- Holds the terminal strip for a contactor's 120 V control wires, facing the front. Heights count from the pan below, widths from the centre line.
- Terminal strip: 86 wide, 24 high, centred 25 up. Its ears are 6 thick and take M4 screws at ±38.
- Support behind: the front edge of a steel sole, 12.7 high, with M4 threads at ±36, 7.5 up. Flush with it, two upright edges run from 45 to 51.35 on each side, up to a height of 44.5.
- From 45 up, a lever's foot lies 1.5 behind that plane and must not be touched.
- Load: an electrician's push on a screwdriver, at any of the terminals.
- The strip is screwed on first, and both go in together from the front.
- Dry cabinet air at 40 °C; 400 a year.

Someone will lean on a screwdriver here, so the plate should rest on what stands behind it. I make it 104 wide. It then covers both upright edges, which end at 51.35, and is backed at its sides as well as along its foot.

It is a flat piece of 4.76 mm S235, cut by laser, tapped and zinc-plated. That thickness gives an M4 thread nearly seven turns, so the strip's screws need no nuts behind.

The lower holes are 4.5, for screws into the sole. They lie 7.5 up, while the strip begins at 13. An 8 mm screw head reaches 11.5 and stays clear of it.

The lower edge is 0.5 above the pan, so the plate seats on the sole and not on the floor. The back is flat, which keeps the 1.5 mm to the lever. The top edge, 51 up, has a shallow notch 44 wide.

The model, in FreeCAD:

```python
"""Terminal plate. Stands before the lever's foot; its back lies at y = 0, and the top of the pan at z = 0."""

import FreeCAD as App
import Part
from FreeCAD import Vector

STRIP = 4.76
CLEAR = {3: 3.4, 4: 4.5, 5: 5.5, 6: 6.6, 8: 9, 10: 11, 12: 13.5}  # clearance holes, ISO 273 medium
TERMINAL_PLATE, TERMINAL_PLATE_NOTCH = (104, 51), (44, 4)
TERMINAL_PLATE_SCREW = (36, 7.5)
STRIP_Z = 25
STRIP_SCREW_X = 38
FRONT = Vector(0, -1, 0)
SIDES = (-1, 1)


def about(size, middle=0):
    return middle - size / 2, middle + size / 2


def holes(diameter, depth, way, points):
    return [Part.makeCylinder(diameter / 2, depth, Vector(*point), way) for point in points]


(left, right), top, (notch, deep) = about(TERMINAL_PLATE[0]), TERMINAL_PLATE[1], TERMINAL_PLATE_NOTCH

plate = Part.makeBox(right - left, STRIP, top - 0.5, Vector(left, -STRIP, 0.5))
plate = plate.makeFillet(2, [e for e in plate.Edges if abs(e.Length - STRIP) < 1e-6])

# The notch is open at the top and rounded at its floor
gap = Part.makeBox(notch, STRIP, 2 * deep, Vector(-notch / 2, -STRIP, top - deep))
gap = gap.makeFillet(1, [e for e in gap.Edges if abs(e.Length - STRIP) < 1e-6 and e.CenterOfMass.z < top])
plate = plate.cut(gap)

screws = holes(4, STRIP, FRONT, [(s * STRIP_SCREW_X, 0, STRIP_Z) for s in SIDES])
screws += holes(CLEAR[4], STRIP, FRONT, [(s * TERMINAL_PLATE_SCREW[0], 0, TERMINAL_PLATE_SCREW[1]) for s in SIDES])
for screw in screws:
    plate = plate.cut(screw)

result = plate.removeSplitter()
Part.show(result)
```
